A small pump in a handheld cell counter holds a steady vacuum while 50 µL of sample is drawn. It needs an air volume to work on: with 0.36 mL already in the hoses, the draw may change the pressure by 1.5 kPa at most. Design the vessel, without its lid.

Lengths are from the lid's joint face, heights from the circuit board.
- Lid: 17 mm across, with a hollow spigot 13.9 mm across and 2.5 mm long.
- Board: 1.2 mm thick, with holes for 2.2 mm screws, 6.5 mm long, on the centreline at 8 and 19 mm.
- Case: 24.9 mm above the board.
- A post 6.4 mm across stands on the centreline at 34 mm.
- Hose: 2 mm bore, 3 mm outside. It passes that post and a pump 12.4 mm high, to a fitting at 15.4 mm.
- Vacuum: up to 25 kPa. Saline or ethanol vapour may get in.
- Core pins may be at most 15 times as long as they are thick.
- Quantity: 3,000 a year.

The pressure limit sets the volume. A chamber about 13.7 mm across and 22.5 mm deep holds 3.2 mL once the lid's spigot is in. The draw then changes the pressure by 101 × 0.05 / (3.2 + 0.36) = 1.4 kPa.

The vessel is a lying cylinder 17 mm across, with its top 1 mm under the case. Polypropylene stands up to saline and ethanol. Its 1.5 mm wall is ample for the vacuum: 0.025 × 7 / 1.5 = 0.12 MPa. The bore narrows from 14 to 13.4 mm so that the core draws out of the lid's end.

The hose barb is 15.4 mm above the board, level with the fitting at the other end, so the hose passes over the pump. It is 5.2 mm off the centreline, because a hose on the centreline would run into the post. The pin for its air hole is 7 mm long and 0.95 mm thick, a ratio of 7.4.

Two feet take the screws. Their holes stop about 1.7 mm short of the chamber, so it stays airtight.

The model, in build123d:

```python
"""Reservoir. The origin is on its axis at the lid's joint face, with x toward the hose barb and z up; the board's top is at z = -15.4.
TANK_X, TANK_SCREWS, ROD_Z, BOARD_Z and BOARD_TOP are places in the whole counter."""

import math
from build123d import *

SMALL_BOSS_D = 4.8
SMALL_PILOT_D = 1.7
BOARD_T = 1.2
ROD_Z = 18
BOARD_Z = 1.4
BOARD_TOP = BOARD_Z + BOARD_T
TANK_X, TANK_L, TANK_D, TANK_BORE, TANK_BARB_Y, TANK_SCREWS = 128, 24, 17, 14, 5.2, [(136, 0), (147, 0)]
BARB_L, BARB_D, BARB_CREST, AIR_D = 5, 2.2, 2.5, 1  # for hose of 2 bore


def peg(x, y, d, tip, root, draft=0.7):
    """A drafted round along z: d across at its tip, wider at its root."""
    way = Plane((x, y, tip), z_dir=(0, 0, root - tip))
    if not draft:
        return Solid.make_cylinder(d / 2, abs(root - tip), way)
    return Solid.make_cone(d / 2, d / 2 + abs(root - tip) * math.tan(math.radians(draft)), abs(root - tip), way)


def turned(*profile):
    """A round about x from (x, diameter) corners."""
    return Solid.revolve(Face(Wire.make_polygon([(x, d / 2) for x, d in profile])), 360, Axis.X)


def barb(root, way):
    x = [root + way * v for v in (-1, 0.5 * BARB_L, BARB_L)]
    return turned((x[0], 0), (x[0], BARB_D), (x[1], BARB_D), (x[1], BARB_CREST), (x[2], BARB_D - 0.2), (x[2], 0))


def bore(x0, d0, x1, d1):
    return turned((x0, 0), (x0, d0), (x1, d1), (x1, 0))


foot = BOARD_TOP - ROD_Z
with BuildPart() as tank:
    add(turned((0, 0), (0, TANK_D), (TANK_L - 1.2, TANK_D - 0.5), (TANK_L - 0.3, TANK_D - 2.5), (TANK_L + 0.2, 0)))
    add([Pos(0, TANK_BARB_Y) * barb(TANK_L, 1), *(peg(x - TANK_X, y, SMALL_BOSS_D, foot, -6) for x, y in TANK_SCREWS)])
    add(turned((0, 0), (0, TANK_BORE), (TANK_L - 2.1, TANK_BORE - 0.6), (TANK_L - 1.5, TANK_BORE - 1.8), (TANK_L - 1.5, 0)), mode=Mode.SUBTRACT)
    add([Pos(0, TANK_BARB_Y) * bore(TANK_L - 2, AIR_D - 0.05, TANK_L + BARB_L, AIR_D + 0.1), *(peg(x - TANK_X, y, SMALL_PILOT_D, foot + 6.8, foot - 1, 0.55) for x, y in TANK_SCREWS)], mode=Mode.SUBTRACT)

result = tank.part
```
